- Holds an E27 bulb in a lamp socket and is its neutral contact, 1 A.
- Bulb thread to IEC 60061: round, right-handed, pitch 3.629 mm, up to 26.45 mm across. The socket's thread needs at least 26.55 mm over its roots and 24.36 mm between its crests.
- Datum: the flat insulating block above, to which it is fixed. The bulb's tip first meets its contact 3.5 mm below that face, and the contact needs 17 mm of depth from this part's rim.
- Fixings: two 2.5 mm rivets with 4 mm heads, opposite each other at 9.7 mm radius.
- The live contact spring passes through the middle. Its foot, 6 mm wide, lies 1.2 mm above the face and reaches 10 mm radius, at 60° from one rivet, anticlockwise seen from above. Opposite the foot, the head of a live rivet, 3.2 mm across, lies 0.9 mm above the face at 8.2 mm radius.
- An insulating tube, 29.3 mm inside, surrounds it.
- Hot beside the bulb; 500,000 a year.

A cup with a thread in its wall is a pressed part: brass sheet, drawn twice and pierced, with the round thread rolled in before it is nickel-plated. Turning it from solid would cut away nearly all the metal.

The cup is 20.5 mm deep: 17 mm to the contact, and 3.5 mm from there to the block. Over 17 mm the thread has 4.7 turns. It measures 26.65 mm over the roots and about 24.5 mm between the crests, just above both limits. With a wall of 0.33 mm it is 27.3 mm outside, so the tube clears it by 1 mm all round.

The floor stays 0.4 mm thick and has to be wide at the rivets but open for the live spring. Its window is a 15 mm circle with an 11 mm wide slot out to 11.8 mm radius, in line with the spring's foot and running to both sides, as the live rivet's head lies opposite. That leaves 1.8 mm beyond the foot's end and 2.5 mm at each side, 2 mm beyond the live rivet's head, and flat metal under the heads of both fixing rivets.

CAD program (CadQuery, mm):

```python
"""Screw shell. Its rim is at z = 0, and its floor meets the block's face at z = 20.5."""

from math import asin, cos, radians, sin, sqrt
import cadquery as cq

SHEET = 0.4
LONG_R = 9.7
LONG_AT = 30
LONG_HOLE = 2.6
E27_MAJOR = 26.65
E27_PITCH = 3.629
E27_ROUND = 1.025
SCREW_SHELL_H, THREAD_WALL, WINDOW_R, WINDOW_W, WINDOW_D = 20.5, 0.33, 11.8, 11, 15


def polar(r, angle):
    return (r * cos(radians(angle)), r * sin(radians(angle)))


def e27_plug(grown, length):
    """The E27 thread as a solid from z = 0, grown all over by so much."""
    flank = asin(E27_PITCH / 4 / E27_ROUND)
    crest, turns = E27_MAJOR / 2 - E27_ROUND, [flank * k / 5 for k in range(-5, 5)]
    root = crest + 2 * E27_ROUND * cos(flank)
    form = [(crest + (E27_ROUND + grown) * cos(a), (E27_ROUND + grown) * sin(a)) for a in turns]
    form += [(root - (E27_ROUND - grown) * cos(a), E27_PITCH / 2 + (E27_ROUND - grown) * sin(a)) for a in turns]
    return (
        cq.Workplane("XY")
        .spline([polar(r, 360 * z / E27_PITCH) for r, z in form], periodic=True, makeWire=True)
        .twistExtrude(length, 360 * length / E27_PITCH)
    )


def floor_window():
    x = WINDOW_W / 2
    y_end = sqrt(WINDOW_R**2 - x**2)
    y_mid = sqrt((WINDOW_D / 2) ** 2 - x**2)
    return (
        cq.Workplane("XY", origin=(0, 0, SCREW_SHELL_H))
        .moveTo(x, y_mid)
        .lineTo(x, y_end)
        .threePointArc((0, WINDOW_R), (-x, y_end))
        .lineTo(-x, y_mid)
        .threePointArc((-WINDOW_D / 2, 0), (-x, -y_mid))
        .lineTo(-x, -y_end)
        .threePointArc((0, -WINDOW_R), (x, -y_end))
        .lineTo(x, -y_mid)
        .threePointArc((WINDOW_D / 2, 0), (x, y_mid))
        .close()
        .extrude(-SHEET)
        .edges("|Z")
        .fillet(1)
    )


long_holes = (
    cq.Workplane("XY", origin=(0, 0, SCREW_SHELL_H))
    .polarArray(LONG_R, LONG_AT, 360, 2)
    .circle(LONG_HOLE / 2)
    .extrude(-SHEET)
)

result = (
    e27_plug(THREAD_WALL, SCREW_SHELL_H)
    .cut(e27_plug(0, SCREW_SHELL_H - SHEET))
    .cut(floor_window())
    .cut(long_holes)
)
```
